Design the fixed core of a wet ring motor that also carries a vehicle's tail; two a year, in seawater to 6,000 m. Measure from its front face, which bolts to a 5 mm flange with a 126.4 mm bore and eight M8 screws on a 146 circle. A bearing ring of 169.2 mm bore turns from 62 to 81 mm and pushes forward with up to 600 N. The stator, 156 mm in bore, sits from 82.5 to 122.5 on a key 8 × 7 × 32, with a 12 mm lead opposite, and must slide off aft with that lead. Behind it a tail flange slides on with a collar of 156 mm bore and closes the end at 143.5 with eight M6 screws on a 138 circle. Peak torque is 60 N m. Three steering motors inside need a 111 mm circle.

Every surface that matters is round and coaxial, so I turn the part from heavy tube. Grade 2 titanium resists seawater and hardly shrinks at depth, which keeps the bearing play predictable.

A 120 mm bore clears the steering motors by 4.5 mm. In front a 126 mm spigot, 4 mm long, centres the part in the flange. The bearing runs on a 168 mm journal with 1.2 mm of play. A 188 mm collar ends at 61.5 mm and takes the thrust; its contact with the ring, about 4,200 mm², sees 0.14 MPa.

The stator seat is 155.9 mm and runs to the aft end, so stator and tail flange slide over it in turn. The key sits in a slot 4 mm deep and carries 770 N at peak torque (60 / 0.078). Opposite, a 14 mm slot through the wall is open aft and lets the lead out with the stator. Both screw circles lie near mid-wall.

The part in CadQuery (millimetres):

```python
"""Motor carrier. Carries the stator, the front bearing and the whole tail; the steering motors lie in its bore."""

import cadquery as cq

MID_X = 1420
PLATE = 5
BAY, END_BAY = 280, 345
BAY_X = [MID_X + k * BAY for k in range(-2, 3)]
BULKHEAD_X = [BAY_X[0] - BAY / 2 - END_BAY, *(x - BAY / 2 for x in BAY_X[:3])]
FLANGE_X = 2 * MID_X - BULKHEAD_X[0]
ROTOR_X = 2570
HUB_L = 71
RING_FLANGE = 5
END_PLAY = 0.5
CARRIER_BORE, CARRIER_D, CARRIER_COLLAR, CARRIER_SPIGOT, CARRIER_PCD, TAIL_PCD = 120, 168, 188, 126, 146, 138
STATOR_BORE = 156
STATOR_L = 40
STATOR_KEY = (32, 8, 7)
KEYWAYS = (4, 3.3)
LEAD_SLOT_W = 14
CARRIER_X = FLANGE_X + PLATE / 2
THRUST_X = ROTOR_X - HUB_L / 2 - RING_FLANGE - END_PLAY
TAIL_X = 2 * ROTOR_X - THRUST_X
PITCH = {3: 0.5, 4: 0.7, 5: 0.8, 6: 1, 8: 1.25, 12: 1.75}


def tapped(plane, pcd, d, thread):
    """Cutters for eight tapped holes on a pitch circle, sunk against the plane's normal."""
    core, depth = d - PITCH[d], thread + 3 * PITCH[d]
    tool = (
        cq.Workplane("XZ")
        .polyline([(0, 2), (d / 2, 2), (d / 2, -thread), (core / 2, -thread), (core / 2, -depth), (0, -depth - 0.3 * core)])
        .close()
        .revolve(360, (0, 0, 0), (0, 1, 0))
        .val()
    )
    return cq.Workplane(plane).polarArray(pcd / 2, 22.5, 360, 8).eachpoint(lambda at: tool.moved(at), True)


def turn(points, lead=0.5):
    """Revolves corners (r, z) about z; C as a third entry breaks a corner by the lead-in chamfer."""
    corners = []
    for before, p, after in zip([points[-1], *points], points, [*points[1:], points[0]]):
        if p[-1] == C:
            at = cq.Vector(*p[:2])
            for q in (before, after):
                corner = at + (cq.Vector(*q[:2]) - at).normalized() * lead
                corners.append((corner.x, corner.y))
        else:
            corners.append(p)
    return cq.Workplane("XZ").polyline(corners).close().revolve(360, (0, 0, 0), (0, 1, 0))


C = "chamfer"
CARRIER_L = TAIL_X - CARRIER_X
STATOR_X = ROTOR_X - STATOR_L / 2
SEAT_R, STATOR_Z = STATOR_BORE / 2 - 0.05, ROTOR_X - CARRIER_X

bore, collar, seat = CARRIER_BORE / 2, THRUST_X - CARRIER_X, STATOR_X - CARRIER_X

keyway = (
    cq.Workplane("YZ", origin=(SEAT_R, 0, STATOR_Z))
    .slot2D(*STATOR_KEY[:2], 90)
    .extrude(-KEYWAYS[0])
)

# Open to the carrier's aft end, so that the stator slides on and off with its lead.
lead_slot = (
    cq.Workplane("YZ", origin=(-SEAT_R, 0, (STATOR_Z + CARRIER_L) / 2))
    .slot2D(CARRIER_L - STATOR_Z + LEAD_SLOT_W, LEAD_SLOT_W, 90)
    .extrude(SEAT_R - bore + 2)
)

front = cq.Plane(origin=(0, 0, 0), xDir=(1, 0, 0), normal=(0, 0, -1))
aft = cq.Plane(origin=(0, 0, CARRIER_L), xDir=(1, 0, 0), normal=(0, 0, 1))

result = (
    turn([(bore, -4, C), (CARRIER_SPIGOT / 2, -4, C), (CARRIER_SPIGOT / 2, 0), (CARRIER_D / 2, 0, C), (CARRIER_D / 2, collar - 14),
          (CARRIER_COLLAR / 2, collar - 14, C), (CARRIER_COLLAR / 2, collar, C),
          (CARRIER_D / 2, collar), (CARRIER_D / 2, seat, C), (SEAT_R, seat), (SEAT_R, CARRIER_L, C), (bore, CARRIER_L, C)], 0.8)
    .cut(keyway)
    .cut(lead_slot)
    .cut(tapped(front, CARRIER_PCD, 8, 18))
    .cut(tapped(aft, TAIL_PCD, 6, 16))
)
```
